- Hangs one corner of a lamp panel in its carrier frame.
- Datum: the outside of the panel's end wall, 2 mm aluminium, at the panel's mid-plane.
- The frame's lug is a channel 52 mm high. Its face is parallel to the panel, flat over 40 mm between the bends, lies in the panel's mid-plane and begins 2 mm out from the datum. An M6 bolt joins the two, 13 mm out from the datum.
- The lug's hole gives ±1.5 mm of play toward and away from the panel. The ear must give the same up and down, because both frames are welded.
- Gap between panel and frame: 24 mm.
- Load: a quarter of a 5 kg panel, with knocks of 3 g square to the panel.
- Rain and UV-C.
- Annual quantity: 160.

Welded frames don't repeat to a fraction of a millimetre, so the joint needs play in two directions. The lug already has it lengthwise. The ear therefore gets an upright slot, 6.6 mm wide with ±1.5 mm of travel. The two slots cross, and the M6 bolt clamps wherever they meet.

The ear is a flat tab 36 mm high that stands 21 mm out from the wall, which leaves 3 mm to the frame. It is laser cut from 3 mm 5052 and welded to the wall along its full height, with a 3 mm fillet on the side away from the lug only. On the lug's side a bead would foul: the lug begins 2 mm from the wall, and 0.5 mm at the end of its play.

A 3 g knock puts 37 N on the bolt, 13 mm from the weld. That is 0.48 N m on a section of 36 × 3² / 6 = 54 mm³, or 9 MPa, which is low even for aluminium softened by welding. The fillet's throat of 2.1 mm has 36 × 2.1² / 6 = 26 mm³ and carries 18 MPa, where softened 5052 yields at some 65 MPa. The outer corners are rounded by 3 mm.

The model, in build123d:

```python
"""Centre ear. x counts from the panel's middle, so the datum is at x = 324; y runs up and down; the face at z = 0 lies in the panel's mid-plane, on the lug."""

import math
from functools import cache
from build123d import *

THICK = 3
CLEAR = {3: 3.4, 4: 4.5, 5: 5.5, 6: 6.6, 8: 9, 10: 11}  # ISO 273 clearance holes
LUG_X = 337
PANEL_X = 324
Z = Vector(0, 0, 1)


def sin(degrees):
    return math.sin(math.radians(degrees))


def tan(degrees):
    return math.tan(math.radians(degrees))


def filleted(corners, closed=True):
    """Lines and arcs through corners (point, radius)."""
    runs = []
    for k, (p, r) in enumerate(corners):
        if not r:
            runs.append([p])
            continue
        a, b = (corners[k - 1][0] - p).normalized(), (corners[(k + 1) % len(corners)][0] - p).normalized()
        half = a.get_angle(b) / 2
        runs.append([p + a * (r / tan(half)), p + (a + b).normalized() * (r / sin(half) - r), p + b * (r / tan(half))])
    edges = [Edge.make_three_point_arc(*run) for run in runs if len(run) == 3]
    pairs = zip(runs, runs[1:] + runs[:closed])
    return Wire(edges + [Edge.make_line(a[-1], b[0]) for a, b in pairs if (a[-1] - b[0]).length > 1e-6])


def outline(*corners):
    """A face through corners (x, y) or (x, y, radius)."""
    face = Face(filleted([(Vector(*c[:2]), c[2] if len(c) > 2 else 0) for c in corners]))
    return face if face.normal_at().Z > 0 else -face


def slot(a, b, wide):
    a, b = Vector(*a), Vector(*b)
    way = (b - a).normalized() * (wide / 2)
    side = Z.cross(way)
    ends = [Edge.make_three_point_arc(b - side, b + way, b + side), Edge.make_three_point_arc(a + side, a - way, a - side)]
    return Face(Wire([Edge.make_line(a - side, b - side), ends[0], Edge.make_line(b + side, a + side), ends[1]]))


def prism(faces, start, end, plane=Plane.XY, mode=Mode.ADD):
    """Extrudes sketches between two levels of a plane."""
    faces = faces if isinstance(faces, list) else [faces]
    extrude([plane.offset(start) * f for f in faces], amount=end - start, dir=plane.z_dir, mode=mode)


def cut(faces, start, end, plane=Plane.XY):
    prism(faces, start, end, plane, Mode.SUBTRACT)


@cache
def make_centre_ear():
    with BuildPart() as ear:
        prism(outline((PANEL_X, -18), (LUG_X + 8, -18, 3), (LUG_X + 8, 18, 3), (PANEL_X, 18)), 0, THICK)
        cut(slot((LUG_X, -1.5), (LUG_X, 1.5), CLEAR[6]), 0, THICK)
    return ear.part


result = make_centre_ear()
```
